In a scissor lift that hangs a 275 kg tool, two parallel steel arms, 60 mm deep and 30 mm thick, must turn together. This part joins them, 420 mm either side of their middle pivot, where their inner faces are 513 mm apart. When a gust pushes the tool sideways, one arm tries to turn further than the other, and each joint carries up to 0.8 kN·m of torque about its own length. With the lift folded, the face of an arm in the next stage, tilted by 12 degrees to these, comes within 48 mm of the joint's axis. It works outdoors in spray. The robot needs four, so 80 a year.

This is a torsion member, so the section has to be closed. A 50 x 50 x 2 mm tube has a torsion constant of 2 × 48³ = 221,000 mm⁴. The same wall slit open would have about 512 mm⁴ and would hardly resist.

At 0.8 kN·m the shear stress is 800,000 / (2 × 48² × 2) = 87 MPa; S235 yields in shear at about 136. The tube twists 1.3 degrees over its length.

Seen from the next stage's arm, the tilted square reaches 29 mm from its axis, which leaves 19 mm. The tube is sawn square to 513 mm and welded all round to both arms, which also closes its ends. A 4 mm hole in one wall lets hot air out during welding. Left open, it would let in spray that can't drain, and the 2 mm wall would rust from inside, so it is plugged with sealant after painting.

The part in CadQuery (millimetres):

```python
"""Outer tie."""

import cadquery as cq

FRAME_W = 660
WEB = 4
ARM_W = 30
ARM_TIE, ARM_TIE_WALL = 50, 2  # the cross ties are the torsion tubes that hold the tool upright in a side wind
BOSS_L = 36
BOSS_GAP = 0.5
ROLLER_Y = FRAME_W / 2 - WEB - BOSS_L / 2
OUTER_Y = ROLLER_Y - BOSS_L - BOSS_GAP


def box_tube(w, h, wall, length):
    """Hollow section along z, centred on the origin."""
    inside = cq.Workplane("XY").box(w - 2 * wall, h - 2 * wall, length).edges("|Z").fillet(wall / 2)
    return cq.Workplane("XY").box(w, h, length).edges("|Z").fillet(1.5 * wall).cut(inside)


tie = box_tube(ARM_TIE, ARM_TIE, ARM_TIE_WALL, 2 * OUTER_Y - ARM_W)
vent = cq.Workplane("XZ", origin=(0, ARM_TIE / 2, 0)).circle(4 / 2).extrude(6)
tie = tie.cut(vent)  # vent for welding, plugged with sealant after painting

result = tie
```
